The blade motor of a robotic mower hangs in this housing, which must keep wet grass out and float upward by 15 mm when the deck meets a root. Heights are from the blades' underside, on the disc's axis. The motor, 57 mm across and 62 long, has its face at 21 mm. A metal flange below it reaches up to that face with a boss 46 mm across and 42 over two flats. The flange also presses a rubber bellows' lip, 64 mm inside, against the housing at 18 mm. The housing passes through a 76 mm hole in the carriage, between 82 and 95 mm. It slides on two pins at 47 mm left and right, in ball bushings 12 mm across that stand from 92 to 127 mm, with ring grooves 4 mm from each end. A caught root pushes with 73 N at −4 mm. Build 10,000 a year.

I make it a deep pot in PP-GF30, moulded with its core in the mouth. It is 70 mm across at the bottom and widens upward with draft to under 72 mm, so it clears the carriage's hole. The wall is about 2.7 mm, and the motor has nearly 4 mm of air round it.

The 3 mm floor lies between motor and flange, but the flange's boss goes through it to the motor, so the joint there is metal on metal and doesn't loosen as plastic creeps. The hole's two flats keep motor and flange from turning in the pot. An O-ring groove under the motor's face seals the joint.

At the top a flange carries two bosses, 24.8 mm long, which fit between the bushings' retaining rings with 0.1 mm at each end. That length resists the caught root, whose 73 N tips the cup with about 8 N m. A rib ties each boss to the pot. Both bores are drilled and reamed in one jig, since bushings out of line would bind.

The part in CadQuery (millimetres):

```python
"""Motor cup."""

import math
import cadquery as cq

WALL = 3                      # the pot's floor and its top flange
CUP_R = 35
CUP_Z = (18, 104)
FLANGE_BOSS = (46, 42)
EAR_X = 47
EAR_Z = 92
BUSHING, BUSHING_GROOVE, CLIP_THICK = (6, 12, 35), (11.5, 4, 1.1), 1                 # LM6LUU ball bushing; its grooves (diameter, from the end, width) for DIN 471 rings


def pot(r, z0, z1, draft=0.55):
    """A round body from z0, where its radius is r, to z1, widening by draft degrees."""
    wide = r + (z1 - z0) * math.tan(math.radians(draft))
    return (
        cq.Workplane("XZ")
        .polyline([(0, z0), (r, z0), (wide, z1), (0, z1)])
        .close()
        .revolve(360, (0, 0), (0, 1))
    )


EARS = [(EAR_X, 0), (-EAR_X, 0)]
MOTOR_Z = CUP_Z[0] + WALL
CLIP_Z = (BUSHING_GROOVE[1], BUSHING[2] - BUSHING_GROOVE[1] - CLIP_THICK)      # the two rings on a bushing
EAR_SPAN = (EAR_Z + CLIP_Z[0] + CLIP_THICK + 0.1, EAR_Z + CLIP_Z[1] - 0.1)

low, top = CUP_Z

flange_outline = (
    cq.Sketch()
    .polygon([
        (20, -39), (EAR_X + 9.3, -8), (EAR_X + 9.3, 8), (20, 39),
        (-20, 39), (-EAR_X - 9.3, 8), (-EAR_X - 9.3, -8), (-20, -39),
        (20, -39),
    ])
    .vertices(">Y or <Y")
    .fillet(20)
    .reset()
    .vertices(">X or <X")
    .fillet(7)
    .reset()
)
flange = cq.Workplane("XY", origin=(0, 0, top)).placeSketch(flange_outline).extrude(-WALL, taper=1)

cup = pot(CUP_R, low, top).union(flange)

ear_plane = cq.Workplane("XY", origin=(0, 0, top - 1))
for z in EAR_SPAN:
    cup = cup.union(ear_plane.pushPoints(EARS).circle(17.6 / 2).extrude(z - (top - 1), taper=1))

rib_ends = (CUP_R - 1, EAR_X - 7)
rib_x = sum(rib_ends) / 2
ribs = (
    ear_plane.pushPoints([(rib_x, 0), (-rib_x, 0)])
    .rect(rib_ends[1] - rib_ends[0], 2)
    .extrude(EAR_SPAN[0] + 1 - (top - 1), taper=0.6)
)
cup = cup.union(ribs).cut(pot(CUP_R - 2.7, MOTOR_Z, top + 1))

cup = (
    cup.copyWorkplane(cq.Workplane("XY", origin=(0, 0, EAR_SPAN[1])))
    .pushPoints(EARS)
    .cskHole(BUSHING[1], BUSHING[1] + 0.8, 90)
)

# groove for an O-ring 50 x 2 under the motor's face
groove = cq.Workplane("XY", origin=(0, 0, MOTOR_Z)).circle(27.5).circle(24.8).extrude(-1.5)

boss_hole = (
    cq.Workplane("XY", origin=(0, 0, low))
    .circle((FLANGE_BOSS[0] + 0.6) / 2)
    .extrude(WALL)
    .intersect(
        cq.Workplane("XY", origin=(0, 0, low))
        .rect(FLANGE_BOSS[1] + 0.3, 2 * FLANGE_BOSS[0])
        .extrude(WALL)
    )
)

result = cup.cut(groove).cut(boss_hole)
```
